Rear end of a 42 mm square stepper motor, 30,000 a year. Datum: its outer face, counting toward the stator, which starts at 11 mm with a 26 H5 bore. The rotor ends at 12.5 mm, with a 0.05 mm radial gap.

- Bearing 16 x 5 mm, from 4.5 to 9.5 mm, held both ways; 15 N sideways, 33 N outward. Its inner ring is 8.5 mm across and turns. So does the shaft, which runs out through this end in a 7.6 mm sleeve.
- Coils, board and pins stand 5.6 mm off the stator, in an octagon 38.2 mm across flats, round a 27.8 mm hole. On the upper side a board tab 12.2 mm wide, with a socket up to 6.8 mm off the stator that starts 16 mm from the axis, comes out.
- Four M3 screws on a 31 mm square clamp the motor; heads 5.6 x 2.4 mm, below the outer face.
- An encoder base centres here on an 11.9 mm spigot, 1.5 mm long, with M2.5 screws at x = ±11 mm, 4.4 mm in. A cover's M2.5 screws sit at (±17, ±7.5), 4 mm in.

Bearing and stator bore must share an axis, so a 26.01 x 1 mm ring for the bore and the 16 H6 seat are turned in one chucking. The ring ends 0.5 mm from the rotor. The blank is die-cast in aluminium A380, with 1.5° draft outside.

The seat ends on a shoulder at 4.5 mm. A 12 mm hole through it leaves 2 mm all round, which bears on the outer ring only. The shoulder takes the outward push, and retaining compound in the seat holds the bearing the other way. The same hole centres the encoder base.

The recess is 6.5 mm deep, 0.9 mm clear of the pins, and leaves a 4.5 mm floor. The cover's threads go through that floor. The base's screws sit over the thicker hub, so they get 5.2 mm of thread in blind holes. A notch 13 mm wide and 7.5 mm deep lets the tab and socket out. Pockets 3.2 mm deep sink the clamping screws' heads.

The model, in build123d:

```python
"""Rear cap."""

import math
from build123d import *

FRAME = 42  # NEMA 17
BOLT_SQUARE = 31  # NEMA 17: four M3
CAP_CORNER_D = 54
FRONT_CAP = 9
REAR_CAP = 11
SHEET, STATOR_SHEETS = 0.5, 56
STACK = STATOR_SHEETS * SHEET
STACK_END = FRONT_CAP + STACK
BODY = STACK_END + REAR_CAP
CAST_DRAFT = 1.5
CORE_DRAFT, CAST_FILLET = 3, 0.8
STOCK = 0.4  # left on cast faces that are machined
LEAD_IN = 0.3
M3_CLEAR = 3.4
M25 = 2.5
M25_CORE = 2.05
TIE_HOLES = [(x * BOLT_SQUARE / 2, y * BOLT_SQUARE / 2) for x, y in ((1, 1), (-1, 1), (-1, -1), (1, -1))]
POLES = 8
BORE = 26
ROTOR_SETBACK = 1.5  # from the stack's rear end
ROTOR_END = STACK_END - ROTOR_SETBACK
BEARING_D = 16
BEARING_W = 5
SEAT_D = 16.005  # H6
SPACER = 3
REAR_BEARING_Y = ROTOR_END + SPACER
REAR_SHOULDER_Y = REAR_BEARING_Y + BEARING_W
RUN_OUT = 0.2  # the centring ring is turned this far past the joint face
RING_D, RING_BORE, RING = BORE + 0.01, 21, 1  # centres the cap without play: a light press in two sheets of the honed bore
RECESS = 19.5  # from the axis to the flats of the winding recess
REAR_RECESS_DEPTH = 6.5
REAR_SEAT_FLOOR = BODY - REAR_SHOULDER_Y
REAR_HOLE_D = 12  # the shoulder round it bears on the outer ring only
TIE_HEAD_D = 6.2
TIE_SINK = 3.2
NOTCH_WIDTH, NOTCH_DEPTH, NOTCH_FOOT = 13, 7.5, 15  # takes the motor socket
BASE_SCREWS = [(11, 0), (-11, 0)]
BASE_THREAD = 5.2
BASE_DRILLED = 7
COVER_SCREWS = [(x * 17, y * 7.5) for x, y in ((1, 1), (-1, 1), (-1, -1), (1, -1))]
LOW = (Align.CENTER, Align.CENTER, Align.MIN)
HIGH = (Align.CENTER, Align.CENTER, Align.MAX)


def slope(degrees):
    return math.tan(math.radians(degrees))


def ring_of(points):
    """The body that an (r, z) outline sweeps about z; a third number rounds that corner."""
    with BuildPart() as ring:
        with BuildSketch(Plane.XZ) as section:
            Polygon(*[p[:2] for p in points], align=None)
            for r, z, radius in (p for p in points if len(p) > 2):
                fillet(section.vertices().sort_by_distance((r, z, 0))[0], radius)
        revolve(axis=Axis.Z)
    return ring.part


def octagon(flat):
    with BuildSketch() as sketch:
        RegularPolygon(flat, POLES, major_radius=False, rotation=180 / POLES)
    return sketch.sketch


def frame_block(start, end, inset=0):
    """The outside of the cap: full size at z = end, drafted toward z = start."""
    with BuildPart() as block:
        with BuildSketch(Plane.XY.offset(end)):
            Rectangle(FRAME - 2 * inset, FRAME - 2 * inset)
        extrude(amount=start - end, taper=CAST_DRAFT)
        corner = CAP_CORNER_D / 2 - inset
        add(ring_of([(0, start), (corner - (end - start) * slope(CAST_DRAFT), start), (corner, end), (0, end)]), mode=Mode.INTERSECT)
    return block.part


def cast_inside(length, depth, seat_floor, seat_mouth):
    """In the cap being built: the winding recess, and the hub with its centring ring and cored bearing pocket."""
    parting, floor, top, lean = length + STOCK, length - depth, length + RING + STOCK, slope(CORE_DRAFT)
    with BuildPart(mode=Mode.PRIVATE) as recess:
        extrude(Pos(0, 0, parting) * octagon(RECESS), amount=floor - parting, taper=CAST_DRAFT + 0.5)
        fillet([edge for edge in recess.edges() if edge.center().Z < parting - 0.1], CAST_FILLET)
    add(recess.part, mode=Mode.SUBTRACT)
    rim = RING_D / 2 + STOCK
    root = rim + (top - floor) * slope(CAST_DRAFT)
    add(ring_of([(0, floor - 0.1), (root + 1, floor - 0.1), (root + 1, floor), (root, floor, CAST_FILLET), (rim, top), (0, top)]))
    seat, ring = BEARING_D / 2 - STOCK, RING_BORE / 2
    add(ring_of([(0, seat_floor + STOCK), (seat - (seat_mouth - seat_floor) * lean, seat_floor + STOCK, CAST_FILLET), (seat, seat_mouth),
                 (ring - (top - seat_mouth) * lean, seat_mouth, CAST_FILLET), (ring, top), (0, top)]), mode=Mode.SUBTRACT)


def turn_inside(length, seat_floor, seat_mouth):
    """In the cap being built: joint face, centring ring and bearing seat, all cut in one chucking."""
    ring, seat, top = RING_D / 2, SEAT_D / 2, length + RING
    add(ring_of([(ring, length - RUN_OUT), (ring + 2, length - RUN_OUT), (ring + 2, length), (FRAME, length), (FRAME, top + 1), (0, top + 1), (0, seat_floor), (seat, seat_floor), (seat, seat_mouth - LEAD_IN),
                 (seat + 2 * LEAD_IN, seat_mouth + LEAD_IN), (seat + 2 * LEAD_IN, top), (ring - LEAD_IN, top), (ring, top - LEAD_IN)]), mode=Mode.SUBTRACT)


def make_rear_casting():
    parting, hole = REAR_CAP + STOCK, REAR_HOLE_D / 2 - STOCK
    with BuildPart() as cap:
        add(frame_block(-STOCK, parting))
        with BuildSketch(Plane.XY.offset(parting)):  # notch for the junction board's tab and the motor socket
            with Locations((0, NOTCH_FOOT)):
                RectangleRounded(NOTCH_WIDTH + 2 * NOTCH_DEPTH * slope(CORE_DRAFT), 9, 1.5, align=(Align.CENTER, Align.MIN))
        extrude(amount=-NOTCH_DEPTH - STOCK, taper=CORE_DRAFT, mode=Mode.SUBTRACT)
        cast_inside(REAR_CAP, REAR_RECESS_DEPTH, REAR_SEAT_FLOOR, BODY - REAR_BEARING_Y)
        with Locations((0, 0, -STOCK)):
            Cone(hole - 0.2, hole, REAR_SEAT_FLOOR + 2 * STOCK, align=LOW, mode=Mode.SUBTRACT)
        with Locations(*[(x, y, -STOCK) for x, y in TIE_HOLES]):  # pockets for the tie screws' heads
            Cone(TIE_HEAD_D / 2 + 0.2, TIE_HEAD_D / 2 - 0.1, TIE_SINK + STOCK, align=LOW, mode=Mode.SUBTRACT)
    return cap.part


with BuildPart() as cap:
    add(make_rear_casting())
    turn_inside(REAR_CAP, REAR_SEAT_FLOOR, BODY - REAR_BEARING_Y)
    Cylinder(FRAME, STOCK, align=HIGH, mode=Mode.SUBTRACT)
    with Locations(Plane.XY.reverse()):
        CounterSinkHole(REAR_HOLE_D / 2, REAR_HOLE_D / 2 + LEAD_IN, REAR_CAP, counter_sink_angle=90)
        with Locations(*TIE_HOLES):
            Hole(M3_CLEAR / 2, REAR_CAP)
        with Locations(*COVER_SCREWS):
            Hole(M25 / 2, REAR_CAP - REAR_RECESS_DEPTH)
        with Locations(*BASE_SCREWS):
            Hole(M25 / 2, BASE_THREAD)
    with Locations(*BASE_SCREWS):  # the tap drill goes deeper
        add(ring_of([(0, 0), (M25_CORE / 2, 0), (M25_CORE / 2, BASE_DRILLED - 0.6), (0, BASE_DRILLED)]), mode=Mode.SUBTRACT)

result = cap.part
```
